Gives a motor-driven carriage its grip along a 4.5 m rail.

Requirements:

- Mates with a pinion of module 1, 20 degrees, 28 teeth and 12 mm face, its axis 14 mm from the pitch line. A spring keeps them in tight mesh.
- Force along the rail: 230 N running, 400 N peak.
- The rail parts 3000 mm from its start, and no rack may cross that joint. The pinion runs from 2750 mm before the joint to 1250 mm after it. All lengths are alike and must join in pitch.
- Seat: an aluminium ledge 9 mm wide and 10 mm thick, with a wall behind it 11 mm from the pitch line. The corner between ledge and wall has a radius of 1 mm. The carriage passes 19 mm above the ledge.
- Open to dust and sparks.
- 2400 a year, three to a machine.

Two lengths must cover 2750 before the joint and one covers 1250 after it, so each needs at least 1375. I take 441 teeth: 441 x π = 1385.4.

Both ends lie in a tooth gap and are cut 0.2 short, so neighbouring lengths can be set exactly in pitch without touching first. Six 5 mm holes for M4 screws, 255 apart, give the play for that setting.

The bar is 12 x 12 C45. Its back stands against the wall, 11 behind the pitch line, and its width matches the pinion's face. Its lower rear edge has a chamfer of 1.5 x 45 degrees along its whole length, to clear the 1 mm radius in the seat's corner. With a sharp edge there, flat on the ledge, the bar would stand 1 mm off the wall, and the screw holes give only 0.5. With the peak force at a tooth's tip, the root sees 6 x 400 x 2.25 / (12 x 2.48²) = 73 MPa, low enough to leave the steel unhardened.

It is sawn from square bar, chamfered along that edge, drilled, toothed, blackened and oiled. The oil film needs renewing in service, since the teeth lie open.

CAD program (build123d, mm):

```python
"""Rack."""

from dataclasses import dataclass
from math import pi, radians, tan
from build123d import *

DOWN = (0, 0, -1)
UNDER_TOP = (Align.CENTER, Align.CENTER, Align.MAX)
DRILL_POINT = 118
LEAD_IN = 0.4
REAM_STOCK = 0.2
MODULE = 1
PRESSURE_ANGLE = 20
TOOTH_PITCH = pi * MODULE
RACK_SIDE, RACK_SCREW_BACK = 12, 6
RAIL_RACK = (441, 6, 255)
RACK_SHORT, RACK_HOLE = 0.2, 5  # at each end; with the wide holes it lets the maker set each joint in pitch, once
RACK_BACK = RACK_SIDE - MODULE  # pitch line to back
RACK_CHAMFER = 1.5  # on the lower rear edge; clears the 1 mm radius in the seat's corner


@dataclass
class Holes:
    """Like holes: where they enter, the way they go in, and their full-diameter depth."""

    points: list
    along: tuple
    d: float
    depth: float
    through: bool = True
    pitch: float = 0  # tapped, to depth
    reamed: bool = False
    sink: tuple = ()  # counterbore: diameter, depth

    @property
    def core(self):
        if self.reamed:
            return round((self.d - REAM_STOCK) * 20) / 20  # drills come in steps of 0.05
        return round(self.d - self.pitch, 1) if self.pitch else self.d

    @property
    def drilled(self):
        return self.depth + (0 if self.through else 3 * self.pitch + self.reamed)


def drill(*patterns):
    """Cuts the holes into the part that is being built."""
    for h in patterns:
        mouths = [Plane(p, z_dir=-Vector(h.along)).location for p in h.points]
        with Locations(*mouths):
            Cylinder(h.d / 2, h.depth, align=UNDER_TOP, mode=Mode.SUBTRACT)
            if h.sink:
                Cylinder(h.sink[0] / 2, h.sink[1], align=UNDER_TOP, mode=Mode.SUBTRACT)
            if h.reamed:
                Cone(h.d / 2, h.d / 2 + LEAD_IN, LEAD_IN, align=UNDER_TOP, mode=Mode.SUBTRACT)
            if not h.through:
                Cylinder(h.core / 2, h.drilled, align=UNDER_TOP, mode=Mode.SUBTRACT)
                with Locations((0, 0, -h.drilled)):
                    Cone(0, h.core / 2, h.core / 2 / tan(radians(DRILL_POINT / 2)), align=UNDER_TOP, mode=Mode.SUBTRACT)


def rack_screws(teeth, screws, pitch):
    return [teeth * TOOTH_PITCH / 2 + (k - (screws - 1) / 2) * pitch for k in range(screws)]


def rack_holes(kind):
    return Holes([(x, RACK_SCREW_BACK, RACK_SIDE) for x in rack_screws(*kind)], DOWN, RACK_HOLE, RACK_SIDE)


kind = RAIL_RACK

lean, half = tan(radians(PRESSURE_ANGLE)), TOOTH_PITCH / 4
root, tip, end = 1.25 * MODULE, -MODULE, kind[0] * TOOTH_PITCH - RACK_SHORT
flanks = [((k + 0.5) * TOOTH_PITCH + side * (half + y * lean), y) for k in range(kind[0]) for side, y in ((-1, root), (-1, tip), (1, tip), (1, root))]
with BuildPart() as bar:
    with BuildSketch():
        Polygon((RACK_SHORT, root), *flanks, (end, root), (end, RACK_BACK), (RACK_SHORT, RACK_BACK), align=None)
    extrude(amount=RACK_SIDE)
    chamfer(bar.edges().filter_by(Axis.X).group_by(Axis.Y)[-1].sort_by(Axis.Z)[0], RACK_CHAMFER)
    drill(rack_holes(kind))

result = bar.part
```
